A one-hand spring clamp has two arms, each with a handle and a jaw, that turn on one pin. This is the arm that straddles the other. Positions are from the pin's axis; "below" means away from the other arm.

- The other arm's ears measure 24.0 mm across and turn 50.6° between this arm's ears.
- The pin is 4.8 mm thick.
- A 3.2 mm spring wire ends on the midline, its centre 46.4 mm behind and 17.35 mm below the axis. It pushes the handle outward with up to 84 N and must not wander.
- The jaw carries up to 77 N at its end, or 112 N at 39 mm ahead.
- Soft covers with a 1.1 mm skin are moulded on from 44 mm behind and 39 mm ahead to the ends. Their cavities suit an arm 24 mm wide, narrowing to 21.6 mm at its ends, 91 mm behind and 56 mm ahead. The jaw cover should lie flush and stay on.
- Damp sheds; 500,000 a year.

The wire's push makes the handle a beam: 84 N × 24.4 mm is about 2,050 N mm at 22 mm behind the pin. I fold 1 mm DC01 steel into a channel with 8 mm walls, which brings that to about 70 MPa. Near the nose the walls run out, and 77 N makes about 190 MPa: to be tested.

The ears stand 26.6 mm across, 24.6 mm inside, so the other arm has 0.3 mm each side. The swell runs out before the covers begin. The pin holes are 5.0 mm.

A groove of 2.6 mm inside radius guides the wire, and its closed end takes the thrust. From outside it is a rib, in a panel sunk 1 mm so that its crest stays level with the back.

On the jaw the back steps in by 1.1 mm, the cover's skin, and two 3 mm holes let the cover lock through. The arm is blanked, formed, pierced and then zinc plated, cut edges included.

The part in CadQuery (millimetres):

```python
"""Outer arm. Origin on the back, 20 mm below the pin's axis; x runs toward the jaw's end, z toward the other arm."""

from math import hypot, radians, sin, tan
import cadquery as cq

SHEET, BEND_R = 1.0, 2.0  # the radius is the outer one
WIDTH = 24.0  # both arms, so that the same vinyl covers fit either
EAR_PLAY = 0.3  # each side
OUTER_W = WIDTH + 2 * (SHEET + EAR_PLAY)  # the outer arm swells to this across its ears
EAR_X, SWELL_X = 12.0, -34.0  # half length of the swell's flat, and where it runs out on the handle
HANDLE_END, JAW_END = -91.0, 56.0
PIVOT_Z, EAR_R, EAR_FLARE = 20.0, 9.2, 11.0
PIVOT_HOLE = 5.0
RAIL_Z, SCOOP_Z = 8.0, 8.5  # height of the walls behind and ahead of the ear
WAIST_X, CHEEK_X, TAPER, TAPER_R = -58.0, 30.0, 1.2, 50.0  # handle and jaw narrow from here
END_R = 5.0  # corners of the cup that ends the handle
PANEL_X, PANEL_L, PANEL_W, PANEL_R, PANEL_DEPTH = -41.5, 39.0, 16.5, 2.5, 1.0
RIB_X = -32.0
RIB_R = 3.6
GROOVE_L = 17.0  # under the vinyl the steel groove ends in a cup, the seat of the leg
VEE_X, VEE_ANGLE, VEE_STEP = 36.5, 42.0, 1.1
KEY_X, KEY_Y, KEY_D = 44.0, 4.5, 3.0  # holes that key the vinyl to the jaw
RAMP, CREST_R, ROOT_R = 35.0, 2.5, 1.5  # slope and radii of the pressings
REAR, FRONT, TOP = HANDLE_END - 14, JAW_END + 14, PIVOT_Z + 15  # room round the arm
DIP = [(-63.5, 0, 5), (-69, 2.4, 9), (-83, 0, 18), (REAR, 3.3, 0)]
EAR_APEX = PIVOT_Z + EAR_R / sin(radians(EAR_FLARE))
HANDLE_EDGE = [(REAR, 3.3, 0), (-71, 7.2, 40), (-51, RAIL_Z, 40)]
EAR_EDGE = [((RAIL_Z - EAR_APEX) * tan(radians(EAR_FLARE)), RAIL_Z, 11), (0, EAR_APEX, EAR_R),
            ((EAR_APEX - SCOOP_Z) * tan(radians(EAR_FLARE)), SCOOP_Z, 12)]
JAW_EDGE = [(JAW_END, VEE_STEP + SHEET, 0), (52, 2.3, 8), (45, 4.3, 8)]  # the walls run out behind a flat nose
HOLLOW_R = 1.0
NOSE_R = 2.0


def outline(workplane, corners, depth=0.0):
    """A closed wire from counterclockwise corners (u, v, radius), shrunk by depth."""
    points = [cq.Vector(u, v, 0) for u, v, _ in corners]
    for i, (_, _, radius) in enumerate(corners):
        before = (points[i] - points[i - 1]).normalized()
        after = (points[(i + 1) % len(points)] - points[i]).normalized()
        bend = before.cross(after).z / (1 + before.dot(after))  # tangent of half the turn, positive to the left
        inward = cq.Vector(0, 0, 1).cross(before)
        corner = points[i] + (inward - before * bend) * depth
        if radius:
            radius += -depth if bend > 0 else depth
        start = corner - before * (radius * abs(bend))
        workplane = workplane.lineTo(start.x, start.y) if i else workplane.moveTo(start.x, start.y)
        if radius:
            middle = corner + (after - before).normalized() * (radius * (hypot(1, bend) - 1))
            end = corner + after * (radius * abs(bend))
            workplane = workplane.threePointArc((middle.x, middle.y), (end.x, end.y))
    return workplane.close()


def across(corners, depth=0.0):
    """A side view, run right through the arm."""
    return outline(cq.Workplane("XZ", origin=(0, 2 * OUTER_W, 0)), corners, depth).extrude(4 * OUTER_W)


def rim(form):
    """Where the walls meet the bottom, but for the open end at the front."""
    walls = (
        form.faces()
        .filter(lambda f: abs(f.normalAt().z) < 0.1 and abs(f.Center().x - FRONT) > 0.5)
        .edges()
        .vals()
    )
    return (
        form.faces()
        .filter(lambda f: f.normalAt().z < -0.5)
        .edges()
        .filter(lambda e: any(e.isSame(w) for w in walls))
    )


def border(form, z):
    """Edges round the hole in the largest flat at height z, or round the flat itself if it has no hole."""
    flats = form.faces("|Z").filter(lambda f: abs(f.Center().z - z) < 0.01).vals()
    flat = max(flats, key=lambda f: f.Area())
    return form.newObject((flat.innerWires() or [flat.outerWire()])[0].Edges())


def edge_z(edge, x):
    """Height at x of the first straight of an edge."""
    (x0, z0, _), (x1, z1, _) = edge[:2]
    return z0 + (z1 - z0) * (x - x0) / (x1 - x0)


def below_edge():
    """All that lies below the edge of the walls."""
    edge = [(FRONT, edge_z(JAW_EDGE, FRONT), 0), *JAW_EDGE[1:], *EAR_EDGE[::-1], *HANDLE_EDGE[::-1]]
    return across([(REAR, -TOP, 0), (FRONT, -TOP, 0), *edge])


def flank(end, end_r=0.0):
    """Corners (x, y, radius) of one side of the arm, with the jaw run on to x = end."""
    y = WIDTH / 2
    swell = [(SWELL_X, y, TAPER_R), (-EAR_X, OUTER_W / 2, TAPER_R), (EAR_X, OUTER_W / 2, TAPER_R)]
    return [(HANDLE_END, y - TAPER, END_R), (WAIST_X, y, TAPER_R), *swell, (CHEEK_X, y, TAPER_R),
            (end, y - TAPER * (end - CHEEK_X) / (JAW_END - CHEEK_X), end_r)]


def plan(z, depth, end, end_r=0.0):
    """The arm seen from its back, drawn at height z."""
    corners = flank(end, end_r)
    return outline(
        cq.Workplane("XY", origin=(0, 0, z)),
        corners[::-1] + [(x, -y, r) for x, y, r in corners],
        depth,
    )


def channel(depth):
    """The arm's form as a solid, depth inside its outer face, from the handle's cup to x = FRONT."""
    (dip_x, _, dip_r), run = DIP[0], VEE_STEP / tan(radians(RAMP)) / 2
    end = FRONT + depth
    back = [(REAR, 2 * TOP, 0), *DIP[:0:-1], (dip_x, 0, dip_r), (end, 0, 0), (end, 2 * TOP, 0)]
    step = [(-TOP, -TOP, 0), (TOP, -TOP, 0), (TOP, VEE_STEP, 0), (run, VEE_STEP, ROOT_R), (-run, 0, CREST_R), (-TOP, 0, 0)]
    form = plan(-BEND_R, depth, 2 * FRONT).extrude(TOP + BEND_R).intersect(across(back, depth))
    for hand in (1, -1):
        form = form.cut(
            across(step, -depth)
            .rotate((0, 0, 0), (0, 0, 1), hand * (90 - VEE_ANGLE))
            .translate((VEE_X, 0, 0))
        )
    return rim(form).fillet(max(BEND_R - depth, HOLLOW_R))


def bead(x, z, length, radius):
    """A round-ended rod along x."""
    straight, diagonal = length / 2 - radius, radius * sin(radians(45))
    return (
        cq.Workplane("XY")
        .moveTo(-length / 2, 0)
        .threePointArc((-straight - diagonal, diagonal), (-straight, radius))
        .lineTo(straight, radius)
        .threePointArc((straight + diagonal, diagonal), (length / 2, 0))
        .close()
        .revolve(360, (0, 0, 0), (1, 0, 0))
        .translate((x, 0, z))
    )


def pressed(depth):
    """The channel with the sunk panel and its rib."""
    grow, root_r = depth * tan(radians(RAMP / 2)), ROOT_R + depth
    panel = (
        cq.Workplane("XY", origin=(PANEL_X, 0, depth))
        .placeSketch(
            cq.Sketch()
            .rect(PANEL_L + 2 * grow, PANEL_W + 2 * grow)
            .vertices()
            .fillet(PANEL_R + grow)
        )
        .extrude(PANEL_DEPTH, taper=90 - RAMP)
    )
    form = channel(depth).cut(panel)
    form = border(form, depth + PANEL_DEPTH).fillet(root_r)
    form = border(form, depth).fillet(CREST_R - depth)
    form = form.union(bead(RIB_X - GROOVE_L / 2, RIB_R, GROOVE_L - 2 * depth, RIB_R - depth))
    return border(form, depth + PANEL_DEPTH).fillet(root_r)


def arm():
    blank = plan(-SHEET, -SHEET, JAW_END - SHEET, NOSE_R + SHEET).extrude(TOP)
    pivot = (
        cq.Workplane("XZ", origin=(0, OUTER_W, PIVOT_Z))
        .circle(PIVOT_HOLE / 2)
        .extrude(2 * OUTER_W)
    )
    keys = (
        cq.Workplane("XY", origin=(0, 0, -TOP / 2))
        .pushPoints([(KEY_X, KEY_Y), (KEY_X, -KEY_Y)])
        .circle(KEY_D / 2)
        .extrude(TOP)
    )
    return (
        pressed(0)
        .cut(pressed(SHEET))
        .intersect(below_edge())
        .intersect(blank)
        .cut(pivot)
        .cut(keys)
    )


result = arm()
```
